The closed end of an oval air cylinder, which must also soften the piston's arrival. Datum: the barrel's end face, z toward the piston, x along the oval.
- Barrel: bore 62 x 36 mm, wall 3.5 mm; O-ring cord 2 mm.
- Piston face stops at z = 8.5. A 16 mm round spear on it ends at z = -11.5.
- Parts to house: cushion seal 16 x 22 x 5.2 mm; M5 throttle jet with 7 mm head; rubber ring 29 x 21 x 3 mm.
- Four M6 tie rods at x = ±32, y = ±16.5, ending at z = -13. Their round nuts, 9 x 12 mm, may not stand out behind.
- Port G1/4, facing -x.
- 6 bar; at most 56 mm across y.
- 1,200 a year.

Depth is set by the spear. Its bore, 18 mm wide, ends 2 mm behind the spear's tip, and the cap is 18 mm thick, which leaves a 4.5 mm floor. That also leaves 2.4 mm of metal on each side of the G1/4 thread.

A 7 mm spigot enters the barrel with 0.2 mm of play and carries the O-ring in a groove whose root lies 1.5 mm inside the bore. The rubber ring is sunk 1.5 mm and stands 1.5 mm proud to meet the piston.

Air normally passes from the port through a 6 mm hole into the spear's bore. Once the spear fills the seal, the only way out is the jet, whose hole runs from the spigot's face into the port. Its head lies in a recess 3 mm deep, out of the piston's way.

The nuts sit in 9.5 mm seats, 12 mm deep, with 6 mm of metal under them. The cap is milled from 6061 bar, 78 x 45 mm.

The model, in CadQuery:

```python
"""Rear cap. Once the spear has entered the cushion seal, the air can leave only through the jet."""

import cadquery as cq

LEAD = 0.4
EDGE = 0.5
STROKE = 54.5
CAP_W = 78
CAP_H = 45
BARREL_L = 91
REAR_T = 18
BORE_W = 62
BORE_H = 36
SPIGOT_L = 7
SPIGOT_PLAY = 0.2
SEAL_GLAND = 1.5
SEAL_GROOVE = 2.8
SEAL_Z = 4
PORT_D = 13.157
PORT_CORE = 11.8
PORT_DEPTH = 11
PORT_DRILLED = 17
PORT_LEAD = 0.2
AIR_Y = -24
TIE_Y = 32
TIE_Z = 16.5
TIE_CLEAR = 6.4
TIES = [(y, z) for y in (-TIE_Y, TIE_Y) for z in (-TIE_Z, TIE_Z)]
SLEEVE_L = 12
SLEEVE_SEAT_D = 9.5
PISTON_T = 20.5
PISTON_GAP = 0.5
BUMPER_OD = 29
BUMPER_T = 3
BUMPER_SUNK = BUMPER_T - (BARREL_L - 2 * SPIGOT_L - PISTON_GAP - PISTON_T - STROKE)
CUSHION_D, CUSHION_DEPTH, CUSHION_FEED_D = 18, 20.5, 6
CUSHION_GROOVE_D = 22
CUSHION_GROOVE_W = 5.2
CUSHION_GROOVE_Z = 3.5
JET_THREAD = 5
JET_SEAT_D = 7.5
JET_SUNK = 3
JET_TAP = 6
CORE = {JET_THREAD: 4.2, PORT_D: PORT_CORE}
POINT = 0.3


def turned(*profile):
    """A solid of revolution about Z from (radius, z) corners."""
    return cq.Workplane("XZ").polyline(profile).close().revolve(360, (0, 0, 0), (0, 1, 0))


def blind_tap(d, depth, drilled, lead=LEAD):
    r, core = d / 2, CORE[d] / 2
    return turned(
        (0, 0), (r + lead, 0), (r, -lead), (r, -depth),
        (core, -depth), (core, -drilled), (0, -drilled - POINT * CORE[d]),
    )


def blind_drill(d, depth):
    return turned((0, 0), (d / 2, 0), (d / 2, -depth), (0, -depth - POINT * d))


def in_port_face(tool):
    """Turns a tool's Z out of the port's face and puts it at the port."""
    return tool.rotate((0, 0, 0), (0, 1, 0), -90).translate((-CAP_W / 2, 0, -REAR_T / 2))


def oval(grow, z=0):
    """The bore's section, grown or shrunk all round."""
    return cq.Workplane("XY", origin=(0, 0, z)).slot2D(BORE_W + 2 * grow, BORE_H + 2 * grow)


BUMPER_SEAT_D = BUMPER_OD + 0.2
JET_DRILLED = SPIGOT_L - JET_SUNK + REAR_T / 2

# A cap from z = 0 down, with the barrel's spigot above it
spigot = oval(-SPIGOT_PLAY).extrude(SPIGOT_L).faces(">Z").edges().chamfer(EDGE)
seal_z = SEAL_Z - SEAL_GROOVE / 2
seal_groove = oval(0, seal_z).extrude(SEAL_GROOVE).cut(oval(-SEAL_GLAND, seal_z).extrude(SEAL_GROOVE))
body = cq.Workplane("XY").rect(CAP_W, CAP_H).extrude(-REAR_T).union(spigot).cut(seal_groove)

# Tie rod holes with the sleeves' seats
body = (
    body.faces("<Z")
    .workplane(origin=(0, 0, 0))
    .pushPoints(TIES)
    .cboreHole(TIE_CLEAR, SLEEVE_SEAT_D, SLEEVE_L)
)

# Bumper seat, cushion bore and the cushion seal's groove
bumper_z = SPIGOT_L - BUMPER_SUNK
groove_z = SPIGOT_L - CUSHION_GROOVE_Z
cushion = turned(
    (0, SPIGOT_L),
    (BUMPER_SEAT_D / 2, SPIGOT_L),
    (BUMPER_SEAT_D / 2, bumper_z),
    (CUSHION_D / 2 + LEAD, bumper_z),
    (CUSHION_D / 2, bumper_z - LEAD),
    (CUSHION_D / 2, groove_z),
    (CUSHION_GROOVE_D / 2, groove_z),
    (CUSHION_GROOVE_D / 2, groove_z - CUSHION_GROOVE_W),
    (CUSHION_D / 2, groove_z - CUSHION_GROOVE_W),
    (CUSHION_D / 2, SPIGOT_L - CUSHION_DEPTH),
    (0, SPIGOT_L - CUSHION_DEPTH),
)
body = body.cut(cushion)

# Port and the cushion's feed
body = body.cut(in_port_face(blind_tap(PORT_D, PORT_DEPTH, PORT_DRILLED, PORT_LEAD)))
body = body.cut(in_port_face(blind_drill(CUSHION_FEED_D, CAP_W / 2)))

# Jet
jet_seat = cq.Workplane("XY", origin=(AIR_Y, 0, SPIGOT_L)).circle(JET_SEAT_D / 2).extrude(-JET_SUNK)
jet_tap = blind_tap(JET_THREAD, JET_TAP, JET_DRILLED).translate((AIR_Y, 0, SPIGOT_L - JET_SUNK))

result = body.cut(jet_seat).cut(jet_tap)
```
